Job: close the bottom of a control cabinet against dust, and carry its control tray. Twelve a year.

Datum is the cabinet's centre. The floor lies on the bottom rails, which are 40 mm square tubes with their inner faces at x = ±810 and y = ±435. One more such tube crosses the middle at x = 0, level with the others. Upright 40 mm legs fill the corners outside those faces. You may weld to the long rails.

Two tubes, 830 mm long and centred, will be welded on top at y = ±300, parallel to x. They carry the tray and its controls, about 28 kg together. Two M20 cable glands come up through the floor at x = ±540, y = 300. Nothing may stand above the floor at the edges, since the tray is lowered in from above.

Mostly this is a cover, so I use a flat sheet of 1.5 mm DC01, laser cut and not bent. It measures 1,640 x 890 mm and laps 10 mm onto each rail, enough for a fillet weld along the long sides. The corners are notched by 11 mm, which clears the legs by 1 mm.

The gland holes are 20.4 mm, cut in the same pass.

The tray is the one real load, about 140 N on each bearer. Both bearers cross the middle tube, which takes most of that directly through the sheet. The sheet itself only steadies their ends against uneven loading, so it needs no ribs.

The part in OpenSCAD (millimetres):

```openscad
// Cell floor.

$fn = 96;

SHEET = 1.5;
FRAME = [40, 40, 3];
CELL = [1700, 950, 800];
TUBE = FRAME[0];
FLOOR_ENTRIES = [[-540, 300], [540, 300]];
GLAND_HOLE = 20.4;

module pierce(d, points) {
    for (p = points)
        translate(p)
            circle(d = d);
}

linear_extrude(SHEET)
    difference() {
        square([CELL[0] - 2 * TUBE + 20, CELL[1] - 2 * TUBE + 20], center = true);

        pierce(GLAND_HOLE, FLOOR_ENTRIES);

        for (x = [-1, 1], y = [-1, 1])
            translate([x * (CELL[0] - TUBE) / 2, y * (CELL[1] - TUBE) / 2])
                square(TUBE + 2, center = true);
    }
```
